A drone's wing hangs on a main spar tube, and a second cross member 112 mm behind it, one per aircraft and 24 a year, must stop the wing from twisting on the pod. It passes through 10.2 mm holes in both pod walls, which lie between x = 90 and 93 mm each side of the centre line, and in five 3 mm ribs a side, centred from x = 103.5 to 376.5 mm; a removable panel's locating pin reaches in to x = 407 mm. When the aircraft lands on its fins, 41 N on each acts 650 mm behind the main tube, which puts 41 x 650/112 = 240 N of vertical shear on this member between each wall and the first rib.

The job is shear over a very short gap, so a thin tube does it. Drawn 6061-T6, 10 mm outside with a 0.5 mm wall, fills the holes with 0.1 mm all round for glue.

From the middle of the pod's wall to the middle of the first rib is 12 mm. Taken as a cantilever, that gives 240 x 12 = 2,880 N mm on a section modulus of 34 mm³: 85 MPa, about a third of yield. The whole tube weighs about 30 g.

It is 756 mm long, so each end finishes flush with the outer face of the last rib, at x = 378 mm. That bonds it in all ten ribs and leaves 29 mm to the panel's pin.

Sawing to length is the main work. A 0.3 mm chamfer on the outer edges lets the ends find one close hole after another without shaving the wood.

The part in CadQuery (millimetres):

```python
"""Drag tube."""

import cadquery as cq

PLY = 3  # ribs, formers, trays
GLUE = 0.1
LEAD_IN = 0.3
SEAM_X = 429
DRAG_D = 10
DRAG_WALL = 0.5
BOOM_X = 402
HARDPOINT = (2 * (SEAM_X - PLY - GLUE - BOOM_X), 16, 6)
BOOM_RIB = BOOM_X - HARDPOINT[0] / 2 - GLUE - PLY / 2
length = 2 * BOOM_RIB + PLY
diameter = DRAG_D
wall = DRAG_WALL
lead_in = LEAD_IN

result = (
    cq.Workplane("YZ")
    .circle(diameter / 2)
    .circle(diameter / 2 - wall)
    .extrude(length / 2, both=True)
    .edges(cq.selectors.RadiusNthSelector(-1))
    .chamfer(lead_in)
)
```
